Over this wheel a 2 mm wire rope passes from a sliding screen to its counterweight, with about 27 N in each strand. The rope's centre line must run 32 mm from the axle's centre to meet both ends squarely. The axle is the plain shoulder of a screw, 8 mm in diameter and 12 mm long between its head and a bracket. Studs that stop a slack rope from jumping off have their inner faces 36 mm from the axle's centre. The slot the wheel turns in is 13.6 mm wide. It makes about one and two-thirds turns per stroke, many times a day, and nobody will oil it. Annual quantity: 800.

Running dry on a steel shoulder suits acetal, which needs no separate bearing. The load on the axle is 2 x 27 = 54 N, and over 8 x 11.6 mm that is 0.6 MPa, very light for it.

The groove is 3 mm wide with a round floor at 31 mm radius, which puts the centre of a 2 mm rope at 32 mm. The rope bends round about thirty times its own diameter, which is kind to its wires. The rim stands at 35 mm, so the groove is 4 mm deep and the studs clear it by 1 mm, too little for the rope to escape.

The hub is 11.6 mm wide, leaving 0.4 mm of end play on the shoulder. The 8.1 mm bore gives 0.1 mm of running play. The rim is only 10 mm wide, so just the 20 mm hub can rub at the sides.

It is round throughout, so it is turned from bar in one set-up.

The model, in build123d:

```python
"""Pulley."""

from build123d import *

PULLEY_R = 32
PULLEY_RIM = 35
PULLEY_W = 10
PULLEY_HUB = 11.6
GROOVE, PULLEY_BOSS, PULLEY_BORE = 3, 20, 8.1  # for 2 mm wire rope and the shoulder of an ISO 7379 screw

with BuildPart() as pulley:
    Cylinder(PULLEY_RIM, PULLEY_W)
    Cylinder(PULLEY_BOSS / 2, PULLEY_HUB)
    Cylinder(PULLEY_BORE / 2, PULLEY_HUB, mode=Mode.SUBTRACT)
    with BuildSketch(Plane.XZ):
        with Locations((PULLEY_R - 1 + 5, 0)):
            SlotOverall(10, GROOVE)
    revolve(mode=Mode.SUBTRACT)

result = pulley.part
```
